Needed: a fixing point on the stern of a 280 kg underwater crawler, one on each side. Slings lift the machine by it, and on one side it also anchors the trailing discharge hose.

- It is welded to the hull's shoulder, a 4 mm stainless 304 sheet that slopes at 52 degrees to the horizontal.
- Lengthwise datum: the lug's middle. The hull continues forward but ends 25 mm aft of it.
- The sling's shackle has a 16 mm bow and must turn freely. The bow's centre should lie at least 30 mm out from the hull.
- Upward pull: up to 1.4 kN, when two diagonal sling legs take all the weight.
- Aft pull from the hose: 1.5 kN.
- Lives in sludge and is scraped along culvert walls, so no sharp outer corners.
- 80 a year.

This is two flat pieces of 8 mm 304 plate, both laser-cut: a pad on the shoulder, and a lug welded onto it level. Being the same steel as the hull, they are pickled with it. The model is the right-hand one; the left is its mirror image, made from the same two plates.

The lug is 105 long and reaches out 76. The slot is 20 x 44, so the 16 mm bow can turn, and its middle lies 39 from the root and 49 from the hull. The outer corners have a radius of 20.

The upward pull bends the plate at its root. The shackle hooks round the strip outside the slot and at worst lifts at its outer edge, 76 out, and the hull backs only 77.5 of the lug's length. The stress is 1,400 × 76 / (77.5 × 8² / 6) = 129 MPa, below the yield of 304. The aft pull acts in the plane of the plate, where it is far stiffer: about 7 MPa in bending.

The hull's sheet alone would not hold the upward pull. Even if the sheet above and below the weld shared the moment evenly, its stress would be 1,400 × 76 / (2 × 77.5 × 4² / 6) = 257 MPa, over the 210 MPa at which 304 yields. So the lug stands on the pad, which is 130 down the slope and 100 along the hull, flush with the hull's end and welded all round. Of the 130, 20 lie above the lug's lower edge. The pad's corners have a radius of 8.

The pad is as thick as the lug, so even with the whole moment on one side of the weld it bears the same 129 MPa. It reaches nearly from fold to fold, where the hull is stiff. There it hands on the moment, now with the pull 86 out from the hull, as a push and a pull of about 1,400 × 86 / 130 = 926 N. Each acts some 10 mm from a fold, which puts about 926 × 10 / (100 × 4² / 6) = 35 MPa into the hull's sheet.

The root edge is cut square. Against the pad it touches along its lower corner and leaves a groove, 6 mm wide at the top, for the weld. The weld fills the groove down to that corner, along the 77.5 that the pad backs, so the joint is as thick as the lug. The model includes this weld, and is one solid.

CAD program (CadQuery, mm):

```python
"""Rear lug on its pad, for the right side; the left one is its mirror image."""

import cadquery as cq

LUG_T = 8
LUG_L = 105
REAR_LUG = (55, 76)
SLOPE = 52  # the hull's shoulder, to the horizontal
PAD_T, PAD_R = 8, 8
PAD_DOWN, PAD_ALONG = (-20, 110), (-25, 75)  # down the slope from the lug's lower edge; forward from the lug's middle

reach = REAR_LUG[1]

slot = (
    cq.Workplane("XY")
    .center(reach / 2 + 1, 0)
    .slot2D(44, 20, 90)
    .extrude(LUG_T / 2, both=True)
)
lug = (
    cq.Workplane("XY")
    .box(reach, LUG_L, LUG_T, centered=(False, True, True))
    .edges("|Z and >X")
    .fillet(20)
    .cut(slot)
)

# drawn flat, with x down the slope and its outer face on z = 0
(x0, x1), (y0, y1) = PAD_DOWN, PAD_ALONG
pad = (
    cq.Workplane("XY")
    .box(x1 - x0, y1 - y0, PAD_T, centered=False)
    .edges("|Z")
    .fillet(PAD_R)
    .translate((x0, y0, -PAD_T))
)

# The weld fills the groove behind the lug's root, and is drawn on into the pad
start, end = PAD_ALONG[0], LUG_L / 2
weld = (
    cq.Workplane("XY")
    .box(LUG_T, end - start, LUG_T, centered=False)
    .translate((-LUG_T, start, -LUG_T / 2))
)

welded = lug.union(weld).union(
    pad.rotate((0, 0, 0), (0, 1, 0), SLOPE).translate((0, 0, -LUG_T / 2))
)

result = welded
```
